The plastic cover of a wheeled medical stand has a slot, so that it can slide past the column. Design the piece that closes this slot. Datum: column axis, floor level, y toward the slot's open end.

- Slot: 120 mm wide at the top, its sides closing by 0.5 degrees each toward the floor.
- Surface to continue: top 246 mm high near the column, falling gently outward; outer wall near y = 186, down to a hem at 46 mm.
- Support: an iron post at y = 135, its top at 218 mm and 28 mm across. Its 5.5 mm hole is widened to 9 mm from below, up to 20 mm under the top, where a screw's head can bear.
- A square plate round the column lies on the cover and reaches y = 67. In its underside, at y = 62.5, is a pocket 6 mm across and 0.7 mm deep.

It is wiped with disinfectant and must come off for service. We need 500 a year.

The piece has to look like part of the cover, so it takes the same curved top and the same outer wall, 4 mm thick. Injection moulding in ABS V0 gives that surface without finishing.

It is an angled strip with no side walls, open toward the column. Its sides stand 0.4 mm inside the slot and lean with it by 0.5 degrees, so it drops in from above like a wedge and the gap stays even.

One boss, 8.4 mm across at its foot, stands on the post. A 4.2 mm tapping screw comes up through the post and bites 12 mm into it, so no screw shows on top. The slot's sides keep the piece from turning about that single screw. They do not keep it from tipping: a hand that presses with 50 N beside the plate, 65 mm from the screw, bends a plain boss with 3.3 N m, or about 57 MPa at its foot, and ABS yields at about 40. So the boss has four ribs, 2 mm thick at the foot, in a cross along x and y that is 24 mm from tip to tip and stands on the post with it; they bring the stress down to about 16 MPa. At the top they are 2.4 mm thick, 60% of the wall, to keep sink marks off the surface.

The sprue sits at y = 62.5. Its stub ends in the plate's pocket, where it is hidden and does not need to be cut flush.

The part in build123d (millimetres):

```python
"""Base insert."""

import math
from functools import cache
from typing import NamedTuple
from build123d import *

ADD, CUT, KEEP = Mode.ADD, Mode.SUBTRACT, Mode.INTERSECT
PX = (1, 0, 0)
NZ = (0, 0, -1)


def polar(radius, degrees, about=(0, 0)):
    return about[0] + radius * math.cos(math.radians(degrees)), about[1] + radius * math.sin(math.radians(degrees))


def oblong(xs, ys, r=0):
    return [(xs[0], ys[0], r), (xs[1], ys[0], r), (xs[1], ys[1], r), (xs[0], ys[1], r)]


def both_ways(half):
    return -half, half


def level(z):
    return Plane.XY.offset(z)


def bends(corners, closed=True):
    """Lines and arcs through corners (x, y) or (x, y, radius)."""
    points, runs, edges = [Vector(*c[:2]) for c in corners], [], []
    for k, (corner, at) in enumerate(zip(corners, points)):
        if len(corner) < 3 or not corner[2]:
            runs.append((at, None, at))
            continue
        back, on = (points[k - 1] - at).normalized(), (points[(k + 1) % len(points)] - at).normalized()
        half = math.radians(back.get_angle(on)) / 2
        reach, rise = corner[2] / math.tan(half), corner[2] / math.sin(half) - corner[2]
        runs.append((at + back * reach, at + (back + on).normalized() * rise, at + on * reach))
    for k, (start, middle, end) in enumerate(runs):
        if middle is not None:
            edges.append(Edge.make_three_point_arc(start, middle, end))
        following = runs[(k + 1) % len(runs)][0]
        if (closed or k + 1 < len(runs)) and (following - end).length > 1e-6:
            edges.append(Edge.make_line(end, following))
    return Wire(edges)


def turn_sense(corners):
    return math.copysign(1, sum(a[0] * b[1] - b[0] * a[1] for a, b in zip(corners, corners[1:] + corners[:1])))


def outline(corners):
    return Face(bends(corners if turn_sense(corners) > 0 else corners[::-1]))


def inset(corners, by):
    """The same outline, smaller all round."""
    sense, points, moved = turn_sense(corners), [Vector(*c[:2]) for c in corners], []
    for k, (corner, at) in enumerate(zip(corners, points)):
        a, b = (at - points[k - 1]).normalized(), (points[(k + 1) % len(points)] - at).normalized()
        inward = Vector(-a.Y - b.Y, a.X + b.X) * (sense * by / (1 + a.dot(b)))
        r = corner[2] if len(corner) > 2 else 0
        moved.append((at.X + inward.X, at.Y + inward.Y, r and max(r - math.copysign(1, a.cross(b).Z * sense) * by, 0.5)))
    return moved


def pad(plane, corners, depth, taper=0, edge=0, both=False, mode=ADD):
    """An outline extruded from its plane, with draft and a rounded far edge."""
    with BuildPart() as feature:
        with BuildSketch(plane):
            add(outline(corners))
        extrude(amount=depth, taper=taper)
        if edge:
            fillet(feature.faces().filter_by(plane).sort_by(Axis(plane.origin, plane.z_dir))[-1].edges(), edge)
        if both:
            mirror(about=plane)
    add(feature.part, mode=mode)


def block(xs, ys, zs, r=0, mode=ADD):
    pad(level(min(zs)), oblong(sorted(xs), sorted(ys), r), abs(zs[1] - zs[0]), mode=mode)


def turned(profile, place=Location(), mode=ADD):
    """Corners (radius, z) revolved about z."""
    with BuildPart() as feature:
        with BuildSketch(Plane.XZ):
            add(outline(profile))
        revolve(axis=Axis.Z)
    add(feature.part.moved(place), mode=mode)


def crease(part, one, other):
    """The edges at which faces of two kinds meet; each kind is a test of a face's normal."""
    first, second = ({e for f in part.faces() if test(f.normal_at()) for e in f.edges()} for test in (one, other))
    return list(first & second)


class Screws(NamedTuple):
    """A set of like screws. seats: where the heads bear; way: toward the heads; grip: what they clamp."""
    kind: str
    d: float
    length: float
    way: tuple
    grip: float
    seats: list

    def points(self, down=0.0):
        return [Vector(seat) - Vector(self.way) * down for seat in self.seats]

    def mirrored(self):
        return self._replace(way=(self.way[0], -self.way[1], self.way[2]), seats=[(x, -y, z) for x, y, z in self.seats])


class Moulding(NamedTuple):
    """A moulded piece is its skin less the rest. parting: its normal is the pull; room: the inside, with ribs and bosses left standing;
    sunk: wells and holes that reach in from the outside; under: what a stepped parting takes from the rim."""
    parting: Plane
    skin: Part
    room: Part = None
    sunk: Part = None
    under: Part = None

    def mirrored(self):
        flip = lambda v: (v.X, -v.Y, v.Z)
        return Moulding(Plane(flip(self.parting.origin), flip(self.parting.x_dir), flip(self.parting.z_dir)), *(s and s.mirror(Plane.XZ) for s in self[1:]))


def moulded(form):
    add(form.skin)
    for taken in (form.under, form.room, form.sunk):
        if taken:
            add(taken, mode=CUT)


TIP, TIP_R, NOTCH, NOTCH_R = 338, 50, 158, 90  # castor axes at (+-TIP, +-TIP); the bays between the legs
SKIRT, CROWN, SHELL_WALL = 46, 246, 4
INSERT_HALF, INSERT_POST = 60, (0, 135, 218)
RIB_REACH, RIB_T = 12, 2  # the boss's ribs: from the screw's axis to their tips, and their thickness at the foot
LEGS = (45, 135, 225, 315)
INSERT_SCREW = Screws("Tapping", 4.2, 32, NZ, 20, [(*INSERT_POST[:2], INSERT_POST[2] - 20)])


def star(grow):
    """The cross in plan."""
    heading = math.atan2(TIP - NOTCH, TIP) + math.asin(TIP_R / math.hypot(TIP, TIP - NOTCH))
    apex = NOTCH / (1 - math.tan(heading)) * math.sqrt(2)
    return inset([c for leg in LEGS for c in ((*polar(NOTCH, leg - 45), NOTCH_R), (*polar(apex, leg), TIP_R))], -grow)


@cache
def base_dome(wall):
    with BuildPart() as dome:
        pad(level(SKIRT), star(7 - wall), 205, 2)
        turned([(0, 0), (700, 0), (700, 151 - wall), (140, CROWN - wall, 1000), (0, CROWN - wall)], mode=KEEP)
        fillet(crease(dome.part, lambda n: n.Z > 0.5, lambda n: abs(n.Z) < 0.2), 6 - wall)
    return dome.part


def base_room(screws, pin):
    with BuildPart() as room:
        add(base_dome(SHELL_WALL))
        for foot in screws.points(screws.grip):
            turned([(1.7, 0), (4.2, 0), (4.7, 32), (0, 32), (0, pin), (1.48, pin)], Pos(foot), CUT)
    return room.part


def insert_gap(half, mode):
    with BuildPart() as wedge:
        pad(Plane((0, 0, CROWN + 10), PX, NZ), oblong(both_ways(half), (-400, half)), CROWN, 0.5)
    add(wedge.part, mode=mode)


def base_insert_form():
    """Closes the slot by which the shell passes the column."""
    with BuildPart() as skin:
        add(base_dome(0))
        block((-70, 70), (INSERT_HALF, 260), (SKIRT, CROWN + 5), mode=KEEP)
    with BuildPart() as room:
        add(base_room(INSERT_SCREW, 24.5))
        x, y, foot = INSERT_POST
        for side in both_ways(1):  # ribs that stand on the post with the boss, and keep the piece from tipping; they begin inside the boss, clear of the screw's hole
            along, across = (3 * side, RIB_REACH * side), both_ways(RIB_T / 2)
            for xs, ys in ((along, across), (across, along)):
                pad(level(foot), oblong([x + v for v in xs], [y + v for v in ys]), CROWN - foot, -0.5, mode=CUT)
        block((-70, 70), (INSERT_HALF - 15, 260), (SKIRT, CROWN + 5), mode=KEEP)
    with BuildPart() as under:
        block((-75, 75), (INSERT_HALF - 15, 260), (SKIRT - 5, CROWN + 5))
        insert_gap(INSERT_HALF - 0.4, CUT)
    return Moulding(level(SKIRT), skin.part, room.part, under=under.part)


with BuildPart() as piece:
    moulded(base_insert_form())

result = piece.part
```
